This is the outer link of a small robot arm, from elbow to wrist, 175 mm between axes; 120 a year. Heights count from the underside of the elbow reducer's flange. The flange is 74 mm across and 7 thick, with eight M3 screws on 64 mm; its body, 54 mm, hangs 26 below. The upper arm sweeps past at +17. The motor housing, 74 mm outside, meets the link from below with its rim at −23 and four M3 screws on 67 mm. A plastic cover round it hangs from the link's underside by two M3 screws, 48 mm from the elbow's axis towards the wrist and 62 apart; between them it bulges to bring cable and tube up at 52 mm. At the wrist a 70 mm motor can also ends at −23, with four M3 screws on 62 mm, and a 24 × 5 bearing sits directly above it, under a wave washer that takes 1.2 mm. A 68 mm circuit board lies over the wrist on three M3 screws on 48 mm; the motor's leads come up to it 22 mm from the wrist's axis, on the elbow's side. A 5 mm cable and a 4 mm tube run along inside, held by a clip whose M3 screw is 115 mm from the elbow's axis and 10 to one side. The wrist and tool weigh 1.6 kg, and the tip should move by hundredths of a millimetre at most.

The wrist's accuracy depends on the bores being parallel, so I mill the link from a 6061 block and bore the seats for the reducer's body, motor housing, can and bearing in one set-up from below. A casting would still need all of them.

The link is 36 mm high. Its top is at +11, which leaves 6 mm under the upper arm for a 3 mm lid and running clearance. The plan tapers from 44 mm radius at the elbow to 40 at the wrist. Inside it is hollow, with 4 mm walls and a 10 mm floor that carries the board's threads and the bearing; between the joints the floor is thinned to 4 mm. The two walls alone have I = 31,000 mm⁴, so 16 N at the wrist bends them by 0.013 mm.

A 16 mm hole beside the reducer lets cable and tube in. Six small bosses take the M3 screws of its two lids.

The part in build123d (millimetres):

```python
"""Forearm. Its origin is on the elbow's axis at the link's underside, 25 below the underside of the reducer's flange; x points to the wrist and z up."""

import math
from functools import cache
from build123d import *

CLIP_REACH = 10
FORE_CLIP = 115
FORE = 175
LINK_H = 36
OUTPUT_Z = 44
PILOT = 2
PILOT_PLAY = 0.02
ELBOW_R = 44
WRIST_R = 40
LINK_WALL = 4
FORE_FLOOR = 10
FORE_LID = [(x, s * y) for x, y in ((72, 37), (97, 37), (135, 36)) for s in (-1, 1)]
J2 = dict(flange=74, pcd=64, n=8, body=54, depth=26, out=19, long=52.5, bore=14, shaft=18, face=45, face_pcd=34, input=27, input_pcd=20.5,
          stator=60, air=43, rotor=33, stack=10, coil=19, tail=52, ears=(48, 31), bolt=40)
CUP_WALL = 7
BOARD_PCD = 48
WRIST_LEADS = 22
WRIST_BOARD = 180
PRELOAD_H = 1.2
CAN_D = 70
CAN_PCD = 62
PITCH = {2.5: 0.45, 3: 0.5, 4: 0.7, 5: 0.8, 6: 1, 8: 1.25, 10: 1.5, 16: 2}
CLEAR = {2.5: 2.9, 3: 3.4, 4: 4.5, 5: 5.5, 6: 6.6, 8: 9}
X, Y, Z = Vector(1, 0, 0), Vector(0, 1, 0), Vector(0, 0, 1)
ADD, CUT, UPRIGHT = Mode.ADD, Mode.SUBTRACT, (Align.CENTER, Align.CENTER, Align.MIN)
PM = (-1, 1)


def at(point, way=Z, across=None):
    """A place whose z points along way."""
    return Plane(origin=point, z_dir=way, x_dir=across or (Y if abs(Vector(way).X) > 0.9 else X)).location


def holes(d, points, way, depth):
    with Locations(*[at(p, way) for p in points]):
        Cylinder(d / 2, depth, align=UPRIGHT, mode=CUT)


def tapped(m, points, way, depth):
    """Blind threads, drilled four pitches deeper."""
    holes(m, points, way, depth)
    holes(round(m - PITCH[m], 2), points, way, depth + 4 * PITCH[m])


def lead_in(d, points, way, size=0.5):
    with Locations(*[at(p, way) for p in points]):
        Cone(d / 2 + size, d / 2, size, align=UPRIGHT, mode=CUT)


def seat(d, point, way, depth):
    """A bore that fits, with its lead-in."""
    holes(d, [point], way, depth)
    lead_in(d, [point], way)


def ring(pcd, n, z, start=0, x=0, y=0):
    return [(x + pcd / 2 * math.cos(a), y + pcd / 2 * math.sin(a), z) for a in (math.radians(start + 360 * k / n) for k in range(n))]


def outline(corners):
    """A face in XY through corners (u, v) or (u, v, radius)."""
    points, runs = [Vector(*c[:2]) for c in corners], []
    for k, (p, c) in enumerate(zip(points, corners)):
        if len(c) == 2:
            runs.append([p])
            continue
        a, b = (points[k - 1] - p).normalized(), (points[(k + 1) % len(points)] - p).normalized()
        half = math.acos(a.dot(b)) / 2
        runs.append([p + a * (c[2] / math.tan(half)), p + (a + b).normalized() * (c[2] / math.sin(half) - c[2]), p + b * (c[2] / math.tan(half))])
    edges = []
    for run, following in zip(runs, runs[1:] + runs[:1]):
        if len(run) == 3:
            edges.append(Edge.make_three_point_arc(*run))
        if (following[0] - run[-1]).length > 1e-6:
            edges.append(Edge.make_line(run[-1], following[0]))
    return Face(Wire(edges))


def oblong(us, vs, r=0):
    us, vs = (s if isinstance(s, tuple) else (-s / 2, s / 2) for s in (us, vs))
    return outline([(u, v, r) if r else (u, v) for u, v in ((us[0], vs[0]), (us[1], vs[0]), (us[1], vs[1]), (us[0], vs[1]))])


def loop(wheels):
    """The face inside a line drawn anticlockwise round wheels (u, v, radius); a negative radius presses on it from outside."""
    spans = []
    for (u, v, r), (u2, v2, r2) in zip(wheels, wheels[1:] + wheels[:1]):
        a = math.atan2(v2 - v, u2 - u) - math.acos((r - r2) / math.hypot(u2 - u, v2 - v))
        out = Vector(math.cos(a), math.sin(a))
        spans.append((Vector(u, v) + out * r, Vector(u2, v2) + out * r2))
    edges = []
    for (a, b), (c, _) in zip(spans, spans[1:] + spans[:1]):
        edges += [Edge.make_line(a, b), Edge.make_tangent_arc(b, b - a, c)]
    return Face(Wire(edges))


def prism(face, axis, span, mode=ADD):
    """Extrudes a section along an axis: across "x" it is drawn in (y, z), across "y" in (x, z), across "z" in (x, y)."""
    low, high = span if isinstance(span, tuple) else (-span / 2, span / 2)
    plane, way = {"x": (Plane.YZ.offset(low), X), "y": (Plane.XZ.offset(-low), Y), "z": (Plane.XY.offset(low), Z)}[axis]
    extrude(plane * face, amount=high - low, dir=way, mode=mode)


def spot(frame, x, y, z):
    return (frame * Pos(x, y, z)).position


def seat_z(j):
    return OUTPUT_Z - j["out"]


def cup_seat(j):
    return j["stator"] + 2 * (CUP_WALL + PILOT_PLAY)


def cup_screws(j, z):
    return ring(j["stator"] + CUP_WALL, 4, z, 45)


def joint_seat(j, tail):
    """What a link needs to carry a joint; tail turns the cover's bulge from +x."""
    holes(j["flange"] + 2, [(0, 0, LINK_H)], -Z, LINK_H - seat_z(j))
    seat(j["body"], (0, 0, seat_z(j)), -Z, seat_z(j))
    seat(cup_seat(j), (0, 0, 0), Z, PILOT)
    tapped(3, ring(j["pcd"], j["n"], seat_z(j)), -Z, 6)
    tapped(3, cup_screws(j, PILOT), Z, 9)
    tapped(3, [spot(Rot(0, 0, tail), j["ears"][0], s * j["ears"][1], 0) for s in PM], Z, 5)
    holes(16, [spot(Rot(0, 0, tail), j["tail"], 0, 0)], Z, LINK_H)


def link_pocket(plan, bosses, zs, start=-100):
    """Hollows a link from above, round the bosses of its lid's screws."""
    with BuildSketch() as room:
        add(plan)
        with Locations((start, 0)):
            Rectangle(200, 200, align=(Align.MAX, Align.CENTER), mode=CUT)
        with Locations(*bosses):
            Circle(4.5, mode=CUT)
        fillet([v for v in room.vertices() if any(math.dist((v.X, v.Y), b) < 5 for b in bosses) or abs(v.X - start) < 0.01], 6.5)
    prism(room.sketch.face(), "z", zs, CUT)


@cache
def make_forearm():
    with BuildPart() as link:
        prism(loop([(0, 0, ELBOW_R), (FORE, 0, WRIST_R)]), "z", (0, LINK_H))
        link_pocket(loop([(0, 0, ELBOW_R - LINK_WALL), (FORE, 0, WRIST_R - LINK_WALL)]), FORE_LID, (FORE_FLOOR, LINK_H), 41)
        prism(oblong((66, FORE_CLIP - 7), 50, 10), "z", (LINK_WALL, FORE_FLOOR), CUT)
        holes(3, [(FORE_CLIP, CLIP_REACH, 0)], Z, FORE_FLOOR)
        joint_seat(J2, 0)
        seat(CAN_D + 2 * PILOT_PLAY, (FORE, 0, 0), Z, PILOT)
        seat(24, (FORE, 0, PILOT), Z, 5 + PRELOAD_H)  # bearing 6802
        holes(21, [(FORE, 0, 0)], Z, FORE_FLOOR)
        holes(CLEAR[3], ring(CAN_PCD, 4, 0, 0, FORE), Z, FORE_FLOOR)
        holes(3, ring(BOARD_PCD, 3, 0, WRIST_BOARD + 60, FORE), Z, FORE_FLOOR)
        holes(4.5, ring(2 * WRIST_LEADS, 1, 0, WRIST_BOARD, FORE), Z, FORE_FLOOR)  # motor leads
        tapped(3, [(x, y, LINK_H) for x, y in FORE_LID], -Z, 6)
    return link.part


result = make_forearm()
```
